Four equal wheels carry a light toy car, and a child pushes each onto the end of a plain steel rod with the palm. The rod is 2 mm thick and 95 mm long, runs 18 mm above the floor, and turns in two rails whose outer faces are 66 mm apart; the wheels alone keep it in place sideways, with about 1 mm of end float. The rod's ends must be covered. Over both wheels the car may be 110 mm wide. A leaning hand puts 25 N on a wheel, and the drive turns the rod with 1.4 N mm. It should look like a sports car's wheel with a tyre. At four a car, the need is 120,000 a year, for dry floors.

At 120,000 a year, a mould pays for one black PP piece that is tyre, rim and hub together. PP is tough enough to stretch over the rod without cracking.

The bore is blind and 14 mm deep. A guide of 2.1 mm or more leads the rod in, and only the last 4 mm, at 1.9 ±0.05 mm, grip it. The rod stops on the bore's floor, so 95 - 2 x 14 = 67 mm lie between the hubs, which gives 1 mm of float. The 4.6 mm hub stands out 2 mm from the rim and rubs on the rail at a small radius.

The wheel is 36 mm across and 14 mm wide, hollow towards the car, with six spokes and a gusset behind each. The tread has a step 4.7 mm from the open rim. The mould parts there, and both halves draw away with draft, so the lugs and ribs need no slides.

The part in build123d (millimetres):

```python
"""Wheel. z is the rod's axis and runs from the open rim, z = 0, out to the spoke face; the hub's end lies at z = -2."""

import math
from build123d import *

PLY = 3
AXLE_L = 95
GUIDE_BORE, BORE_LEAD_IN, BORE_RAMP = 2.1, 0.3, 0.4  # the way into the bore, before it grips
END_FLOAT = 1
WHEEL_R = 18
WHEEL_W = 14
WHEEL_WALL = 1.3
DRAFT = 1.5
PARTING_Z = 4.7  # the step in the tread
TREAD_STEP = 0.3  # height of ribs and inner blocks
RIBS, RIB_W, RIB_L = 100, 0.7, 3
LUGS, LUG_W, BLOCK_W = 20, 3.2, 3
LUG_TOP, LUG_CHAMFER = 13, 1
SHOULDER_Z, SHOULDER_R = 12.2, 3
BEAD_R, BEAD_Z = 13.4, 13.2
FACE_R, FACE_T = 12.4, 2.2
SPOKES, SPOKE_W = 6, 2.2
WINDOW_IN, WINDOW_OUT, WINDOW_CORNER = 5.2, 10.5, 1
STUD_R, STUD_D, STUD_DEPTH = 3.5, 1.2, 0.8  # dummy bolt holes
CAP_R, CAP_GROOVE, CAP_DEPTH = 2.1, 0.6, 0.4
HUB_D, HUB_OUT = 4.6, 2  # the hub stands out to run against the rail
PRESS_BORE = 1.9
HUB_GRIP = 4
BORE_DRAFT = 0.5
GUSSET_T, GUSSET_H, GUSSET_L, GUSSET_FROM = 0.9, 6, 7, 1.8  # behind each spoke
LEAN = math.tan(math.radians(DRAFT))
FACE_BACK = WHEEL_W - FACE_T
BAND_TOP = PARTING_Z + RIB_L
BAND_R = WHEEL_R - TREAD_STEP  # between the ribs
BAND_END_R = BAND_R - RIB_L * LEAN
CARCASS_R = BAND_R - 2 * TREAD_STEP  # between lugs and blocks
RIM_R = CARCASS_R - 2 * PARTING_Z * LEAN
ROOM_R = RIM_R - WHEEL_WALL + TREAD_STEP
DECK_W = 60
WHEEL_Y = DECK_W / 2 + PLY + END_FLOAT / 2 + HUB_OUT  # the wheels' open rims


def wheel_room():
    """Section of the wheel's hollow inner side."""
    corner = (ROOM_R - (SHOULDER_Z - WHEEL_WALL) * LEAN, SHOULDER_Z - WHEEL_WALL)
    with BuildSketch(mode=Mode.PRIVATE) as room:
        Polygon((0, 0), (ROOM_R, 0), corner, (FACE_R, corner[1]), (FACE_R - 1, FACE_BACK), (0, FACE_BACK), align=None)
        fillet(room.vertices().sort_by_distance(corner)[0], SHOULDER_R - WHEEL_WALL)
    return room.sketch


def wheel_body():
    """Carcass, spoke face and hub, without the tread."""
    shoulder = (CARCASS_R - 2 * (SHOULDER_Z - BAND_TOP) * LEAN, SHOULDER_Z)
    bore_floor = AXLE_L / 2 - WHEEL_Y  # the axle stops here, which sets the end float
    mouth_z, grip_z = BORE_LEAD_IN - HUB_OUT, bore_floor - HUB_GRIP
    mouth_r = GUIDE_BORE / 2 + (grip_z - mouth_z) * math.tan(math.radians(BORE_DRAFT))
    with BuildPart(mode=Mode.PRIVATE) as body:
        with BuildSketch(Plane.XZ) as carcass:
            Polygon((0, 0), (RIM_R, 0), (CARCASS_R, PARTING_Z), (BAND_R, PARTING_Z), (BAND_END_R, BAND_TOP), (CARCASS_R, BAND_TOP),
                    shoulder, (BEAD_R, SHOULDER_Z), (BEAD_R - TREAD_STEP, BEAD_Z), (FACE_R + 0.1, BEAD_Z), (FACE_R, WHEEL_W),
                    (0, WHEEL_W), align=None)
            fillet(carcass.vertices().sort_by_distance(shoulder)[0], SHOULDER_R)
            add(wheel_room(), mode=Mode.SUBTRACT)
            hub_root = (HUB_D / 2 + (FACE_BACK + HUB_OUT) * LEAN / 2, FACE_BACK)
            Polygon((0, -HUB_OUT), (HUB_D / 2, -HUB_OUT), hub_root, (0, FACE_BACK), align=None)
            fillet(carcass.vertices().sort_by_distance(hub_root)[0], WHEEL_WALL / 2)
            Polygon((0, -HUB_OUT), (mouth_r + BORE_LEAD_IN, -HUB_OUT), (mouth_r, mouth_z), (GUIDE_BORE / 2, grip_z - BORE_RAMP),
                    (PRESS_BORE / 2, grip_z), (PRESS_BORE / 2, bore_floor), (0, bore_floor), align=None, mode=Mode.SUBTRACT)
            with Locations((CAP_R - CAP_GROOVE / 2, WHEEL_W - CAP_DEPTH / 2)):  # groove round the hub cap
                Trapezoid(CAP_GROOVE, CAP_DEPTH, 80, rotation=180, mode=Mode.SUBTRACT)
        revolve(axis=Axis.Z)
        # A gusset behind each spoke
        with BuildPart(mode=Mode.PRIVATE) as gusset:
            with BuildSketch(Plane.XY.offset(FACE_BACK)):
                Rectangle(GUSSET_L, GUSSET_T + 0.2, align=(Align.MIN, Align.CENTER))
            with BuildSketch(Plane.XY.offset(FACE_BACK - GUSSET_H)):
                Rectangle(HUB_D / 2 - GUSSET_FROM, GUSSET_T, align=(Align.MIN, Align.CENTER))
            loft()
        with PolarLocations(GUSSET_FROM, SPOKES, start_angle=180 / SPOKES):
            add(gusset.part)
        # Windows between the spokes, and dummy bolt holes
        with BuildSketch(mode=Mode.PRIVATE) as window:
            Circle(WINDOW_OUT)
            half = WINDOW_OUT * math.tan(math.pi / SPOKES)
            with Locations((SPOKE_W / 2 / math.sin(math.pi / SPOKES), 0)):
                Polygon((0, 0), (WINDOW_OUT, -half), (WINDOW_OUT, half), align=None, mode=Mode.INTERSECT)
            Rectangle(2 * WINDOW_IN, 2 * WINDOW_OUT, mode=Mode.SUBTRACT)
            fillet(window.vertices(), WINDOW_CORNER)
        with BuildSketch(Plane.XY.offset(WHEEL_W)):
            with PolarLocations(0, SPOKES):
                add(window.sketch)
        extrude(amount=-FACE_T, taper=DRAFT, mode=Mode.SUBTRACT)
        with BuildSketch(Plane.XY.offset(WHEEL_W)):
            with PolarLocations(STUD_R, SPOKES):
                Circle(STUD_D / 2)
        extrude(amount=-STUD_DEPTH, taper=2 * DRAFT, mode=Mode.SUBTRACT)
    return body.part


def tread_pitch():
    """One shoulder lug outboard of the parting and one shallow block inboard, half a pitch apart."""
    lug_corner = (BAND_END_R - 3 * (LUG_TOP - BAND_TOP) * LEAN, LUG_TOP)
    with BuildPart(mode=Mode.PRIVATE) as tread:
        with BuildSketch(Plane.XY.offset(BAND_TOP)):
            with PolarLocations(FACE_R, 1, start_angle=180 / LUGS):
                Rectangle(WHEEL_R - FACE_R, LUG_W, align=(Align.MIN, Align.CENTER))
        extrude(amount=WHEEL_W - BAND_TOP, taper=2 * DRAFT)
        with BuildSketch(Plane.XY.offset(PARTING_Z)):
            with Locations((WHEEL_R, 0)):
                Rectangle(2 * WHEEL_WALL, BLOCK_W, align=(Align.MAX, Align.CENTER))
        extrude(amount=-PARTING_Z, taper=DRAFT)
        with BuildSketch(Plane.XZ) as envelope:
            Polygon((RIM_R - TREAD_STEP, 0), (RIM_R + TREAD_STEP, 0), (CARCASS_R + TREAD_STEP, PARTING_Z), (BAND_END_R - 0.1, BAND_TOP),
                    lug_corner, (BEAD_R + 1, LUG_TOP), (BEAD_R, SHOULDER_Z), (BEAD_R, SHOULDER_Z - TREAD_STEP),
                    (CARCASS_R - WHEEL_WALL, SHOULDER_Z - WHEEL_WALL), align=None)
            chamfer(envelope.vertices().sort_by_distance(lug_corner)[0], LUG_CHAMFER)
        revolve(axis=Axis.Z, mode=Mode.INTERSECT)
    return tread.part


with BuildPart(mode=Mode.PRIVATE) as rib:
    with BuildSketch(Plane.XY.offset(PARTING_Z)):
        Rectangle(2 * TREAD_STEP, RIB_W, align=(Align.MAX, Align.CENTER))
    extrude(amount=RIB_L, taper=DRAFT)
with BuildPart() as wheel:
    add(wheel_body())
    pitch = tread_pitch()
    with PolarLocations(0, LUGS):
        add(pitch)
    with PolarLocations(WHEEL_R, RIBS):
        add(rib.part)

result = wheel.part
```
